The front wall of a crusher frame has a horizontal rib below and a deck plate above, and rock is tipped over the deck. This upright piece props the deck off the rib and ties both to the wall. Four stand in a row, 138 and 414 mm each side of the middle; 80 a year.

From the wall's face and the rib's top as datum: the rib reaches 295 mm out, the deck from 400 at its ends to 505 at the middle, and the deck's underside is 327.75 mm up. All three are welded to the piece. Bolts with 76 mm sleeves come through the wall at the middle and 276 mm to each side, and need spanner room.

A falling lump puts up to 75 kN on the deck, possibly all over one web. Outdoors, dusty.

This is a strut that is welded on three sides, so only its free edge and thickness are mine to choose. I cut it from 38.1 mm S355 plate with plasma; every edge is either welded or free, so none needs machining.

At the rib and the deck it reaches 255 mm out, 40 mm short of the rib's edge, which leaves room to carry the weld round its toe. Between them the free edge is hollowed by 70 mm, with round ends of 70 mm radius, so the load runs into the toes without a sharp corner.

The waist is 185 mm wide. With the whole 75 kN on one web, over the waist's middle, that is 75,000 / (185 x 38.1), or 11 MPa. A lump on the deck's edge, 505 mm out, lands 412.5 mm off that middle and bends the waist too. Even with no help from the weld to the wall, that adds 75,000 x 412.5 x 6 / (38.1 x 185²), or 142 MPa. The sum of 153 MPa is under half of the 345 MPa at which this plate yields. At this thickness each bolt's axis has 119 mm to the nearest web face, enough for a socket.

The model, in OpenSCAD:

```openscad
// Top web, lying flat: x runs out from the wall's face, y up from the rib's top.

$fn = 96;

RIB_T = 38.1;
FLANGE_T = 50.8;
SIDE_T = 88.9;
FRAME_H = 2150;
FOOT_T = SIDE_T;
RIB_PITCH = 400;
SILL_T = 82.55;
SILL_Z = FOOT_T + SILL_T;
TOP_BAY_Z = SILL_Z + 4 * RIB_PITCH;
WEB_WAIST = 185;
WEB_TOE = 70;
WEB_LAND = 5;
height = FRAME_H - FLANGE_T - TOP_BAY_Z;

toe = WEB_WAIST + WEB_TOE;

module web() {
    linear_extrude(height = RIB_T, center = true)
        difference() {
            square([toe, height]);
            hull()
                for (y = [WEB_LAND + WEB_TOE, height - WEB_LAND - WEB_TOE])
                    translate([toe, y])
                        circle(r = WEB_TOE);
        }
}

web();
```
